- Closes the palm of a prosthetic hand round the swinging thumb, and keeps fingers and dirt out of the drives above.
- Datum: x from the wrist platform's face to the fingertips, y to the thumb, z out of the back.
- The thumb's bracket swings 80° about an axis along x at y 14, z −16.5. Its hub sweeps a 7.4 mm radius; the shaft ends at x 34.3. A fixed 3 mm stop pin at y 22.2 reaches from the platform to x 4.2, and up to z −8.6.
- Finger motors overhead reach down to z −6 from x 22 onward.
- Fixing: M2 threads in the chassis, opening downward at z 1, at (9, 20.5) and (28, 20.5).
- The fully bent thumb lies against the palm's flank; its belly has 7 mm round edges.
- A 2.4 mm motor lead, plug already fitted, leaves the pocket sideways near x 26 and moves with the swing. It needs an anchor above.
- The palm cover goes on last, from below, past the mounted thumb, and continues the outer skin. Its hood closes the lead's way out of the pocket from below, and leaves the lead room to move.
- Handling loads only; 120 a year.

Between the hub's sweep, which tops out at z −9.1, and the motors at −6 there are 3.1 mm. A 1.4 mm roof from −8.3 to −6.9 leaves 0.8 mm below and 0.9 mm above. Over the stop pin only 0.3 mm are left, but neither pin nor roof moves. The pocket runs to x 35, just past the shaft.

The palm's flank over the thumb belongs to this part and not to the palm cover, which could not pass the thumb from below. The flank is hollowed to clear the bent thumb's belly by 0.5 mm.

The lead's slot is 14 mm wide for the swing and open at the bottom, so the lead is laid in with its plug on. A small saddle on the roof, at x 15.5 and behind the motors, takes a cable tie. Two bosses reach up to the chassis, with the screw heads sunk inside them.

Free-form skin, hollow and tunnel in one thin piece suit powder printing in PA12; a mould would need several slides for 120 pieces a year.

The part in CadQuery (millimetres):

```python
"""Thumb well. Closes the palm round the thumb's bracket."""

import math
import cadquery as cq

THUMB_RANGE = (-25, 35)
HAND_ROWS = [(-8, -30, 30, -30, 30, (2, 2, 2)), (-1, -30, 30, -30, 30, (2, 2, 2)), (12, -37, 35, -27, 27, (2.1, 2.4, 2.5)), (26, -45, 39.5, -23, 25, (2.3, 3.6, 3)),
             (39, -45, 40.5, -18, 24, (2.7, 4.2, 3.3)), (55, -46, 42, -12.5, 23.5, (3.2, 5, 3.5)), (78, -46, 43, -12, 21, (3.6, 5, 3.6)),
             (90, -45.5, 43, -12, 19, (3.8, 5, 3.8)), (102, -44, 41, -9, 16.5, (3.8, 4, 3.8))]
COVER_WALL = 1.8
COVER_FRONT = [(90, 50), (93, 33), (99, 8), (98.5, -14), (92.5, -36), (88, -52)]
COVER_BOSS = 6.8
THUMB_POCKET = (35, 2.5, -8.3)  # to x, from y, up to z
WELL_WALL = 1.4
WELL_SCREWS = (9, 28)
WELL_FLANK = [(29, 27.5), (42.5, 30), (52.5, 36.5), (56.5, 48.5)]
WELL_LEAD, WELL_LEAD_W = (26, -19.5), 14  # x, z and width of the slot through which the thumb's lead slides as the thumb is swung
SADDLE_AT, SADDLE, SADDLE_TUNNEL = (15.5, 10), (3, 6.5, 3.5), (3.5, 2)  # the thumb's lead is tied to it, on the well's roof
SCOOP_GAP = 0.5
RIB_Z = 1
RIB_Y = (20.5, -25.3)
SWING_AXIS = (14, -16.5)
SWING_REST = 17
THUMB_PIVOT, THUMB_HEADING, THUMB_L = (20, 29.5), 32.5, 68
THUMB_OUTLINE = [(-5.5, 3), (1.5, 7), (14, 6.6), (21, 8.2), (61, 5.8), (66, 3.6), (72, 3.6), (72, -4), (60, -4.8), (57.5, -9), (57.5, -13.2), (50, -14.8), (24, -16.2), (13, -16.2), (2, -7), (-4.5, -4)]
THUMB_Z = (-10.3, 11)
THUMB_BELLY_R = 7


def section(x, y0, y1, z0, z1, n):
    """The palm's half of a superelliptic outline across X, parted at z = 0; n[1] is its fullness."""
    y, half, power = (y0 + y1) / 2, (y1 - y0) / 2, 2 / n[1]
    fine = []
    for k in range(401):
        t = k * math.pi / 400
        rise = abs(math.sin(t)) ** power if 0 < k < 400 else 0
        fine.append(cq.Vector(x, y + half * math.copysign(abs(math.cos(t)) ** power, math.cos(t)), z0 * rise))
    run = [0]
    for a, b in zip(fine, fine[1:]):
        run.append(run[-1] + (b - a).Length)
    points = [fine[0]]
    for k in range(1, 12):
        s = run[-1] * k / 12
        i = sum(r <= s for r in run) - 1
        points.append(fine[i] + (fine[i + 1] - fine[i]) * ((s - run[i]) / (run[i + 1] - run[i])))
    points.append(fine[-1])
    ways = [cq.Vector(0, 0, sense * z0).normalized() * (run[-1] / 12) for sense in (1, -1)]
    curve = cq.Edge.makeSpline(points, tangents=ways, parameters=list(range(13)), scale=False)
    return cq.Wire.assembleEdges([curve, cq.Edge.makeLine(cq.Vector(x, y0, 0), cq.Vector(x, y1, 0))])


def even(rows, count):
    """Rows at even steps, on curves that pass through the given ones and never overshoot them."""
    flat = [(*r[:5], *r[5]) for r in rows]
    steps = [math.hypot(b[0] - a[0], max(abs(v - u) for u, v in zip(a[1:5], b[1:5]))) for a, b in zip(flat, flat[1:])]
    rates = [[(v - u) / h for u, v in zip(a, b)] for a, b, h in zip(flat, flat[1:], steps)]
    slopes = [rates[0], *([2 * p * q / (p + q) if p * q > 0 else 0 for p, q in zip(a, b)] for a, b in zip(rates, rates[1:])), rates[-1]]
    out = []
    for i in range(count):
        s, k = i * sum(steps) / (count - 1), 0
        while k < len(steps) - 1 and s > steps[k]:
            s, k = s - steps[k], k + 1
        t, h = s / steps[k], steps[k]
        r = [(1 + 2 * t) * (1 - t) ** 2 * a + t * (1 - t) ** 2 * h * p + t * t * (3 - 2 * t) * b + t * t * (t - 1) * h * q for a, b, p, q in zip(flat[k], flat[k + 1], slopes[k], slopes[k + 1])]
        out.append((*r[:5], tuple(r[5:])))
    return out


def body(rows, count=20):
    """A smooth solid along X through the rows."""
    return cq.Workplane(obj=cq.Solid.makeLoft([section(*row) for row in even(rows, count)]))


def behind_knuckles(less=0.0):
    front = [(x - less, y) for x, y in COVER_FRONT]
    return (
        cq.Workplane("XY")
        .moveTo(*front[0])
        .spline(front[1:], includeCurrent=True)
        .lineTo(-20, front[-1][1])
        .lineTo(-20, front[0][1])
        .close()
        .extrude(40, both=True)
    )


def hand_outside():
    return body(HAND_ROWS).intersect(behind_knuckles())


def hand_room():
    """The room under the palm; it runs past the parting and the wrist."""
    rows = HAND_ROWS

    def slope(k, i):
        if k < 2:
            return 0
        a, b = rows[k - 1], rows[min(k + 1, len(rows) - 1)]
        return (b[i] - a[i]) / (b[0] - a[0])

    inner = [(r[0] - (k == 0), *(r[i] + COVER_WALL * math.hypot(1, slope(k, i)) * (1 if i % 2 else -1) - (i > 2) * 0.2 for i in range(1, 5)), r[5]) for k, r in enumerate(rows)]
    return body(inner).translate((0, 0, 0.2)).intersect(behind_knuckles(COVER_WALL))


def thumb_pocket(more=0.0, roof=THUMB_POCKET[2], rear=-0.2, flank=False):
    """The room in which the thumb swings; flank adds the side of the palm that lies over the thumb."""
    end, start, _ = THUMB_POCKET
    pocket = (
        cq.Workplane("XY")
        .box(end + more - rear, 60 - start + more, 40, centered=False)
        .edges(">X and <Y")
        .fillet(6 + more)
        .translate((rear, start - more, roof + more - 40))
    )
    if flank:
        side = [(x + more, y - more) for x, y in WELL_FLANK] + [(WELL_FLANK[-1][0], 60), (WELL_FLANK[0][0], 60)]
        pocket = pocket.union(cq.Workplane("XY").workplane(offset=roof + more).polyline(side).close().extrude(-40))
    return pocket


def thumb_scoop(more=0.0):
    """The hollow in which the thumb's belly lies when it is fully bent beside the palm."""
    belly, top = min(y for _, y in THUMB_OUTLINE) - SCOOP_GAP - more, THUMB_Z[1] + SCOOP_GAP + more
    return (
        cq.Workplane("XY")
        .box(THUMB_L + 10, 10 - belly, top + 15, centered=False)
        .edges("<Y and >Z")
        .fillet(THUMB_BELLY_R + SCOOP_GAP + more)
        .translate((0, belly, -15))
        .rotate((0, 0, 0), (0, 0, 1), THUMB_HEADING - THUMB_RANGE[1])
        .translate((*THUMB_PIVOT, 0))
        .rotate((0, 0, 0), (1, 0, 0), -SWING_REST)
        .translate((0, *SWING_AXIS))
    )


def well_slot():
    """The thumb's lead is laid into this slot in the well's side, which the palm cover's hood closes."""
    return (
        cq.Workplane("XZ")
        .center(WELL_LEAD[0], WELL_LEAD[1] - 5)
        .slot2D(WELL_LEAD_W + 10, WELL_LEAD_W, 90)
        .extrude(-SWING_AXIS[0] / 2)
    )


WELL_ROOF = THUMB_POCKET[2] + WELL_WALL
WELL_SCREW_Z = RIB_Z - 2

room = (
    hand_room()
    .cut(thumb_pocket(WELL_WALL + 1, THUMB_POCKET[2] - 1, -1))
    .cut(thumb_scoop(WELL_WALL))
)

screws = [(x, RIB_Y[0]) for x in WELL_SCREWS]
bosses = (
    cq.Workplane("XY")
    .workplane(offset=RIB_Z)
    .pushPoints(screws)
    .circle(COVER_BOSS / 2)
    .extrude(-(RIB_Z - THUMB_POCKET[2] - 0.5))
)
screw_plane = cq.Workplane("XY").workplane(offset=WELL_SCREW_Z)
heads = screw_plane.pushPoints(screws).circle(4.4 / 2).extrude(-10)
shanks = cq.Workplane("XY").workplane(offset=WELL_SCREW_Z).pushPoints(screws).circle(2.4 / 2).extrude(3)

saddle_centre = (*SADDLE_AT, WELL_ROOF)
saddle = cq.Workplane("XY", origin=saddle_centre).box(*SADDLE, centered=(True, True, False))
tunnel = cq.Workplane("XY", origin=saddle_centre).box(SADDLE[0], *SADDLE_TUNNEL, centered=(True, True, False))

well = (
    hand_outside()
    .intersect(thumb_pocket(WELL_WALL, 1, 0.1, True))
    .cut(room)
    .union(bosses)
    .cut(thumb_pocket())
    .cut(thumb_scoop())
    .cut(well_slot())
    .cut(heads)
    .cut(shanks)
    .union(saddle)
    .cut(tunnel)
)

result = well
```
